- Joins a ball nut to the hollow rod that it pushes, inside a 46 mm bore.
- Datum: the rear face, z = 0, clamped against a piston on the nut; z points along the rod.
- Nut: M26 x 1.5 male nose, reaching z = 9. It must not unscrew. The 16 mm screw passes right through.
- Rod: 28 mm tube, 23 mm bore, its last 18.5 mm turned down, with an M27 x 1 thread.
- Anti-turn guide: acetal ring, 24 mm long, just ahead of the piston. Its bore is 35.16 mm with two flats 32.16 apart, and it must float. It passes 3.4 N m. It goes on before the nut; a 4.5 mm hole through its -x side, at z = 5, lets a set screw and its key in to the nut's thread.
- Two 5 x 5 mm magnets, set lengthwise 30 degrees either side of the -x direction, near the bore's wall, for switches outside.
- Thrust 3,600 N both ways; the front face meets a rubber stop.
- Air must pass between the rod's inside and the bore.
- 600 a year, greased, enclosed.

Nut, guide and rod share one axis, so the carrier is turned from 6061 bar, then milled for the flats and drilled. Round the nut's thread about 380 mm² remains, and 3,600 N gives roughly 10 MPa; aluminium is ample.

The body is 44 mm across, 1 mm clear of the bore all round, so it never guides. The rear 24.2 mm is turned to 35 mm with flats 32 apart. That gives the guide 0.2 mm of float endways between piston and head.

At the front, the rod screws into a socket 22 mm deep and seats on its floor. A 28.05 mm pilot at the mouth keeps it straight. The through bore is 18 mm, clear of the screw.

The magnets lie in 5.1 mm pockets at 18.2 mm radius, with 1.25 mm of wall outside them. An M4 set screw at z = 5 locks the nut's thread, and a 4 mm hole at z = 30 lets the air through.

The part in build123d (millimetres):

```python
"""Carrier."""

import math
from build123d import *

DOWN = (Align.CENTER, Align.CENTER, Align.MAX)
LEAD_IN = 0.5  # chamfer on seats, pilots and shaft ends
NOSE_THREAD = 26
NOSE_PITCH = 1.5
CARRIER_D, CARRIER_L, CARRIER_HEAD, CARRIER_BORE = 44, 57, 24.2, 18
CARRIER_SEAT, CARRIER_FLATS, CARRIER_CORNER = 35, 32, 3.2
VENT_D, VENT_Z = 4, 30
NOSE_TAP, NOSE_CORE, SET_SCREW_Z = 12, 15, 5
SOCKET_L, SOCKET_PILOT, SOCKET_PILOT_D, SOCKET_TAP = 22, 4, 28.05, 20  # the rod's socket in the carrier
MAGNET_SEAT = 5.1
MAGNET_SUNK = 12
MAGNET_R = 18.2
MAGNET_TURN = 30
MAGNETS = [(-MAGNET_R * math.cos(a), MAGNET_R * math.sin(a)) for a in map(math.radians, (-MAGNET_TURN, MAGNET_TURN))]
ROD_THREAD = 27
ROD_PITCH = 1


def facing(origin, way):
    """A place on a face whose outward normal is way."""
    return Location(Plane(origin=origin, z_dir=way))


def on_face(points, z, way=1):
    return Locations(*[facing((x, y, z), (0, 0, way)) for x, y in points])


def blind_hole(d, depth):
    Cylinder(d / 2, depth, align=DOWN, mode=Mode.SUBTRACT)


def seat(d, depth):
    """A bore with a lead-in."""
    blind_hole(d, depth)
    Cone(d / 2, d / 2 + LEAD_IN, LEAD_IN, align=DOWN, mode=Mode.SUBTRACT)


def half_section(points):
    """The face to revolve, from (diameter, z) corners."""
    with BuildSketch(Plane.XZ) as section:
        with BuildLine():
            Polyline(*[(d / 2, z) for d, z in points], close=True)
        make_face()
    return section.sketch


def double_flat(play=0.0):
    """The carrier's seat for the guide."""
    with BuildSketch() as outline:
        Circle(CARRIER_SEAT / 2 + play)
        Rectangle(2 * CARRIER_SEAT, CARRIER_FLATS + 2 * play, mode=Mode.INTERSECT)
        fillet([v for v in outline.vertices() if abs(v.Y) > 1], CARRIER_CORNER + play)
    return outline.sketch


def carrier_profile():
    return [(CARRIER_SEAT - 1, 0), (CARRIER_SEAT, LEAD_IN), (CARRIER_SEAT, CARRIER_HEAD), (CARRIER_D - 1, CARRIER_HEAD),
            (CARRIER_D, CARRIER_HEAD + LEAD_IN), (CARRIER_D, CARRIER_L - LEAD_IN), (CARRIER_D - 1, CARRIER_L)]


with BuildPart() as carrier:
    revolve(half_section([(0, 0), *carrier_profile(), (0, CARRIER_L)]), Axis.Z)
    with BuildSketch():
        Circle(CARRIER_D)
        add(double_flat(), mode=Mode.SUBTRACT)
    extrude(amount=CARRIER_HEAD, mode=Mode.SUBTRACT)
    Hole(CARRIER_BORE / 2)
    with on_face([(0, 0)], 0, -1):
        blind_hole(NOSE_THREAD, NOSE_TAP)
        blind_hole(NOSE_THREAD - NOSE_PITCH, NOSE_CORE)
    with Locations((0, 0, CARRIER_L)):
        seat(SOCKET_PILOT_D, SOCKET_PILOT)
        blind_hole(ROD_THREAD, SOCKET_TAP)
        blind_hole(ROD_THREAD - ROD_PITCH, SOCKET_L)
    with on_face(MAGNETS, CARRIER_L):
        blind_hole(MAGNET_SEAT, MAGNET_SUNK)
    with Locations(facing((-CARRIER_D / 2, 0, SET_SCREW_Z), (-1, 0, 0))):
        blind_hole(4, CARRIER_D / 2)
    with Locations(facing((-CARRIER_D / 2, 0, VENT_Z), (-1, 0, 0))):
        blind_hole(VENT_D, CARRIER_D / 2)

result = carrier.part
```
